This is the arched soundboard of an acoustic mandolin, with two f-shaped sound holes. X is measured from the centre line, Y from the tail, and Z up from the rim.

- Half outline from (0, 2.2): tangent arcs of radius 112.8 mm over 24°, 131.8 mm over 114.5°, then 192.2 mm over 26.5° the other way, then straight on to Y = 303.8.
- It is glued on a ledge 5 mm wide, on a tail block reaching to Y = 21 and on a neck block from Y = 270. A trim strip 3.5 mm high surrounds it.
- A loose bridge, 113 × 8.2 mm, stands across it at Y = 153 and presses with up to 235 N. At X = ±29 its underside may be no higher than Z = 17.
- 4 mm dowels stand 1.25 mm proud at (19, 12) and (19, 278).
- The neck's tenon comes up through it, 32 mm wide and 16 mm long from Y = 303.8.
- Two spruce bars, 6 mm wide and 205 mm long, are glued along its underside and help it to carry the bridge. There they lie 28 mm to each side of the centre line.
- A support for the fingerboard is glued on its outside, over the tenon. It is 61.6 mm wide at Y = 301.8, where it laps onto the trim, and rounded off to Y = 276.8.
- Indoor use, 30 to 70 % humidity. 2,000 a year.

The top must carry 235 N in the middle yet move freely, so its thickness has to vary. I rout it from spruce on both faces: 5.8 mm at the crown, thinning to 3 mm and back to 3.5 mm at the edge, level with the trim. The arch rises to Z = 16 at Y = 142. At the bridge posts it is about 15, under the limit of 17.

The underside stays flat up to Y = 22.5 and from Y = 268.5, so both blocks get full glue faces. Between them it ramps into the hollow at 15°.

Each f-hole is about 113 mm long and wide enough throughout for a 5 mm cutter. Beside the bridge its inner edge lies at X = 70.5, 14 mm outside the bridge's end. Dowel holes are 4.1 mm wide and 1.5 mm deep, so the dowels do not bottom. The notch for the tenon leaves 1.5 mm of air, and 0.75 mm at its rounded corners, so that the top does not steer the neck. Outside faces get a satin varnish; glue faces stay bare, also the one under the fingerboard's support.

The part in FreeCAD (millimetres):

```python
"""Top."""

import math
import FreeCAD as App
import Part
from FreeCAD import Vector

TAIL_R, TAIL_A = 115, 24
BOUT_R, BOUT_A = 134, 114.5
WAIST_R, WAIST_A = 190, 26.5
SIDE_T = 2.2
DOWEL_HOLE = 4.1
DOWEL_IN = 1.5
DOWELS = [(19, 12), (19, 278)]
TENON_ROOT, TENON_L, TENON_FLARE, TENON_TAPER = 24, 16, 14, 7  # width at the top, length, and degrees a side
NOTCH_GAP = 1.5
NOTCH_R = 3.3
CROWN_Y, ARCH_W, ARCH_L, ARCH_TAPER = 142, 117, 134, 0.55  # the egg-shaped field that is arched
ARCH_H, EDGE_T, TEMPLATE_STEP = 16, 3.5, 8
TOP_T = 5.8
THIN_T = 3
THIN_AT = 0.85
LAND_Y, LAND_A = (22.5, 268.5), 15  # inside, the plates stay flat over the blocks and ramp into the hollow
UPPER_EYE, UPPER_EYE_R = (64, 205.5), 7.2
LOWER_EYE, LOWER_EYE_R = (92, 109.5), 9.8
F_OUTER = [(65, 212.5), (71.5, 210), (77, 202), (80.5, 188), (83, 171.5), (86.5, 158), (84, 143), (83, 129), (85, 112)]
F_INNER = [(68.5, 204), (73, 194.5), (74.5, 183.5), (73.5, 169), (70.5, 153), (73.5, 143), (75, 129), (76.5, 116), (81, 105), (90, 100)]


def tan(degrees):
    return math.tan(math.radians(degrees))


def tenon_half(z, depth):
    """Half the dovetail's width at a height, so far behind the shoulders."""
    return TENON_ROOT / 2 + (z - EDGE_T) * tan(TENON_TAPER) + depth * tan(TENON_FLARE) / math.cos(math.radians(TENON_TAPER))


def rim_arcs(inset):
    """The treble half of the rim."""
    return [(TAIL_R - inset, TAIL_A), (BOUT_R - inset, BOUT_A), (WAIST_R + inset, -WAIST_A)]


def rim_points(inset):
    """The middle and the end of each arc of the rim, from the tail to the neck."""
    x, y, heading = 0, inset, 0
    points = []
    for radius, angle in rim_arcs(inset):
        r = math.copysign(radius, angle)
        for _ in range(2):
            after = heading + math.radians(angle / 2)
            x += r * (math.sin(after) - math.sin(heading))
            y += r * (math.cos(heading) - math.cos(after))
            heading = after
            points.append(Vector(x, y, 0))
    return points


JOINT_Y = rim_points(0)[-1].y


def body_plan(inset):
    _, tail, bout_mid, bout, waist_mid, waist = rim_points(inset)
    neck = Vector(waist.x + (JOINT_Y - waist.y) / tan(TAIL_A + BOUT_A - WAIST_A), JOINT_Y, 0)

    def bass(point):
        return Vector(-point.x, point.y, 0)

    edges = [
        Part.Arc(bass(tail), Vector(0, inset, 0), tail).toShape(),
        Part.Arc(tail, bout_mid, bout).toShape(),
        Part.Arc(bout, waist_mid, waist).toShape(),
        Part.makeLine(waist, neck),
        Part.makeLine(neck, bass(neck)),
        Part.makeLine(bass(neck), bass(waist)),
        Part.Arc(bass(waist), bass(waist_mid), bass(bout)).toShape(),
        Part.Arc(bass(bout), bass(bout_mid), bass(tail)).toShape(),
    ]
    return Part.Face(Part.Wire(edges))


def ring(x, y):
    """0 at the crown of the arch, 1 at its foot."""
    t = (y - CROWN_Y) / ARCH_L
    return math.hypot(x * (1 + ARCH_TAPER * max(t, 0) ** 2) / ARCH_W, t)


def arch_z(x, y, crown_t=0):
    """Height of a plate's outside; with its thickness at the crown, of its inside."""
    r = min(ring(x, y), 1.15)
    z = EDGE_T + (ARCH_H - EDGE_T) * math.cos(math.pi / 2 * min(r, 1) ** 1.3) ** 2
    if not crown_t:
        return z
    if r < THIN_AT:
        return z - THIN_T - (crown_t - THIN_T) * (1 - (r / THIN_AT) ** 2) ** 2
    return z - THIN_T - (EDGE_T - THIN_T) * ((r - THIN_AT) / (1 - THIN_AT)) ** 2


def spline(points, **options):
    curve = Part.BSplineCurve()
    curve.interpolate(Points=[Vector(*point) for point in points], **options)
    return curve.toShape()


def under_arch(crown_t=0):
    """All that lies under the arch: a loft through its cross templates."""
    across = range(-136, 137, TEMPLATE_STEP)
    templates = []
    for y in range(-8, 336, TEMPLATE_STEP):
        points = [Vector(x, y, arch_z(x, y, crown_t)) for x in across]
        arch = spline(points, Parameters=[float(x) for x in across])
        base = Part.makePolygon([points[-1], Vector(across[-1], y, -10), Vector(across[0], y, -10), points[0]])
        templates.append(Part.Wire([arch] + base.Edges))
    return Part.makeLoft(templates, True, False, False, 8)


def hollow(crown_t):
    """The inside of a plate, kept below the ramps that rise from the lands."""
    low, high = LAND_Y
    below = 5
    run = below / tan(LAND_A)
    corners = [
        Vector(-150, low - run, -below),
        Vector(-150, high + run, -below),
        Vector(-150, (low + high) / 2, (high - low) / 2 * tan(LAND_A)),
    ]
    ramps = Part.Face(Part.makePolygon(corners + corners[:1])).extrude(Vector(300, 0, 0))
    return under_arch(crown_t).common(ramps)


def f_holes():
    outline = Part.Wire([
        spline(F_OUTER[:6]),
        spline(F_OUTER[5:]),
        Part.makeLine(Vector(*F_OUTER[-1]), Vector(*F_INNER[-1])),
        spline(F_INNER[4:]),
        spline(F_INNER[:5]),
        Part.makeLine(Vector(*F_INNER[0]), Vector(*F_OUTER[0])),
    ])
    outline.translate(Vector(0, 0, -ARCH_H))
    slot = Part.Face(outline).extrude(Vector(0, 0, 2 * ARCH_H))
    upper_eye = Part.makeCylinder(UPPER_EYE_R, 2 * ARCH_H, Vector(*UPPER_EYE, -ARCH_H))
    # points down, so that its seam falls inside the slot
    lower_eye = Part.makeCylinder(LOWER_EYE_R, 2 * ARCH_H, Vector(*LOWER_EYE, ARCH_H), Vector(0, 0, -1))
    treble = slot.fuse(upper_eye).fuse(lower_eye)
    return treble.fuse(treble.mirror(Vector(0, 0, 0), Vector(1, 0, 0)))


# lets the neck's tenon through, under the fingerboard's support
notch_w = 2 * (tenon_half(EDGE_T, TENON_L) + NOTCH_GAP)
notch_l = 2 * (TENON_L + NOTCH_GAP)
notch = Part.makeBox(notch_w, notch_l, 3 * ARCH_H, Vector(-notch_w / 2, JOINT_Y - notch_l / 2, -1.5 * ARCH_H))
notch = notch.makeFillet(NOTCH_R, [edge for edge in notch.Edges if edge.BoundBox.ZLength > ARCH_H])

dowel_holes = Part.makeCompound([Part.makeCylinder(DOWEL_HOLE / 2, DOWEL_IN, Vector(x, y, 0)) for x, y in DOWELS])

result = (
    body_plan(SIDE_T)
    .extrude(Vector(0, 0, ARCH_H + 1))
    .common(under_arch())
    .cut(hollow(TOP_T))
    .cut(notch)
    .cut(f_holes())
    .cut(dowel_holes)
)
Part.show(result)
```
